- This is the sliding foot of a grinder tailstock. Datum: middle of the underside; x along the slide, y to the rear.
- It slides on a raised dovetail 80 mm wide over sharp corners, 8 mm high, 60°.
- At height 38 mm it carries an upright (x −66 to 51, y −5 to 38) and the sole of a quill housing in front of it (x −70 to 55, y −56 to −6), which is bolted to the upright. Both must rest on one true plane.
- The upright is held by two M10 screws from below, at x −29.5 and 14.5, y 7.8, and located by two 8 mm dowels at x −37.5 and 22.5, y 21.8. Nothing may touch the dovetail.
- A clamping jaw 44 mm wide sits flush at the front, y −55. It is 12.5 mm thick, with a toe that reaches 18.2 mm deep under the dovetail's front flank and a heel 24 mm deep that hangs at height 33 mm. Its M10 stud, at x 0 and height 26 mm, pulls 12.5 kN.
- Room: 175 × 120 mm in plan.
- 150 a year.

Two true planes and a slide in one stiff block call for grey iron, sand cast, stress relieved and milled. The block is 160 × 110 mm, parted at the underside, with 1° of draft.

Upright and housing share one raised pad, 122 × 65 mm and 2 mm high. It runs from y −25, behind the jaw's slot, to y 40, and so bears only the rear 19 mm of the housing's sole; the front 31 mm overhangs, held by the bolts to the upright. Of the top, only this pad is milled and scraped; the painted surface around it stays as cast.

The M10 screws enter from below. Their 18 mm counterbores go 19 mm deep, so 10 mm heads end at height 9 mm, 1 mm above the dovetail. That leaves 19 mm of iron under the heads. The dowel holes are 14 mm deep from the pad and have floors.

The jaw's pocket is 45 mm wide and open through the top. A slot milled from above, down to height 33 mm, forms the ledge for its heel. The dovetail groove has 1 mm of play at the front flank, which the jaw takes up.

The model, in build123d:

```python
"""Base."""

from math import radians, tan
from build123d import *

PITCH = {4: 0.7, 5: 0.8, 6: 1, 8: 1.25, 10: 1.5, 12: 1.75}
CORE = {4: 3.3, 5: 4.2, 6: 5, 8: 6.8, 10: 8.5, 12: 10.2}
CLEAR = {4: 4.5, 5: 5.5, 6: 6.6, 8: 9, 10: 11, 12: 13.5}
DRAFT, RIB_DRAFT, CAST_STOCK = 1, 2, 3
BLOCK_L, BLOCK_R = 160, 4
BLOCK_W = 110
BLOCK_X, BLOCK_Y = 70, 56
BASE_H = 38
PAD_L, PAD_W, PAD_H, PAD_R, PAD_BACK = 122, 65, 2, 3, 2  # scraped datum of upright and housing
DOVE_W, DOVE_H, DOVE_ANGLE = 80, 8, 60  # the grinder table's dovetail
DOVE_PLAY, DOVE_GAP = 1, 0.5  # at the front flank and over the tongue
DOVE_SLOPE = 1 / tan(radians(DOVE_ANGLE))
DOVE_NECK = DOVE_W / 2 - DOVE_H * DOVE_SLOPE
POCKET_W, POCKET_DEPTH = 45, 20
POCKET_Y = POCKET_DEPTH - BLOCK_W / 2
HEEL_DEPTH = 24
UPPER_LEDGE = 33
LEDGE_L, LEDGE_W = 56, 10
LEDGE_Y = HEEL_DEPTH - (BLOCK_W + LEDGE_W) / 2
UPPER_STUD_Z = 26
STUD_TAP = (10, 22)
HOUSING_L = 125
HOUSING_W = 50
AXIS_Y = 21.5
REAR = HOUSING_W - AXIS_Y
MIDDLE = HOUSING_L / 2
SHIM_T = 0.76
UPRIGHT_W = 43
UPRIGHT_Y = REAR + SHIM_T
RIB_Y = UPRIGHT_Y + UPRIGHT_W
FOOT_SCREWS = [(MIDDLE + s * 22, UPRIGHT_Y + 13) for s in (-1, 1)]
FOOT_PINS = [(MIDDLE + s * 30, UPRIGHT_Y + 27) for s in (-1, 1)]
FOOT_SINK = (18, 19)
FOOT_PIN = (8, 14)
ON_BASE = Vector(-BLOCK_X, AXIS_Y - BLOCK_Y)
PAD_AT = ON_BASE + (MIDDLE, RIB_Y + PAD_BACK - PAD_W / 2)
Y = Vector(0, 1, 0)
Z = Vector(0, 0, 1)
DOWN = (Align.CENTER, Align.CENTER, Align.MAX)


def holes(places, face, *steps):
    """Stepped holes, each step (diameter, depth), into the face that looks along `face`."""
    with Locations(*[Plane(place, z_dir=face) for place in places]):
        for d, depth in steps:
            Cylinder(d / 2, depth, align=DOWN, mode=Mode.SUBTRACT)


def tapped(size, depth):
    """The steps of a blind thread: the core hole runs on for two pitches."""
    return (size, depth), (CORE[size], depth + 2 * PITCH[size])


def span(u0, v0, u1, v1, mode=Mode.ADD):
    """A rectangle from corner to corner."""
    with Locations(((u0 + u1) / 2, (v0 + v1) / 2)):
        Rectangle(abs(u1 - u0), abs(v1 - v0), mode=mode)


def dovetail(z, height, play=0):
    """The dovetail along x; play widens it towards the front."""
    wide = DOVE_NECK + height * DOVE_SLOPE
    with BuildPart() as bar:
        with BuildSketch(Plane.YZ):
            Polygon((-DOVE_NECK - play, z), (DOVE_NECK, z), (wide, z + height), (-wide - play, z + height), align=None)
        extrude(amount=BLOCK_L / 2, both=True)
    return bar.part


def base_body():
    """The base as cast above its underside, with stock on its pad."""
    with BuildPart() as body:
        with BuildSketch():
            RectangleRounded(BLOCK_L, BLOCK_W, BLOCK_R)
        extrude(amount=BASE_H - PAD_H, taper=DRAFT)
        fillet(body.edges().group_by(Axis.Z)[-1], BLOCK_R - 1)
        with BuildSketch(Plane.XY.offset(BASE_H - PAD_H)), Locations(PAD_AT):
            RectangleRounded(PAD_L, PAD_W, BLOCK_R)
        extrude(amount=PAD_H + CAST_STOCK, taper=RIB_DRAFT)
        fillet(body.faces().filter_by(Plane.XY).sort_by(Axis.Z)[1].inner_wires()[0].edges(), PAD_R)
    return body.part


with BuildPart() as base:
    add(base_body())
    split(bisect_by=Plane.XY.offset(BASE_H), keep=Keep.BOTTOM)
    add(dovetail(0, DOVE_H + DOVE_GAP, DOVE_PLAY), mode=Mode.SUBTRACT)
    with BuildSketch(Plane.XZ.offset(BLOCK_W / 2)):
        span(-POCKET_W / 2, 0, POCKET_W / 2, BASE_H)
    extrude(amount=-POCKET_DEPTH, mode=Mode.SUBTRACT)
    with BuildSketch(Plane.XY.offset(UPPER_LEDGE)), Locations((0, LEDGE_Y)):
        SlotOverall(LEDGE_L, LEDGE_W)
    extrude(amount=BASE_H, mode=Mode.SUBTRACT)
    holes([(0, POCKET_Y, UPPER_STUD_Z)], -Y, *tapped(*STUD_TAP))
    holes([ON_BASE + at for at in FOOT_SCREWS], -Z, FOOT_SINK, (CLEAR[10], BASE_H))
    holes([ON_BASE + (*at, BASE_H) for at in FOOT_PINS], Z, FOOT_PIN)

result = base.part
```
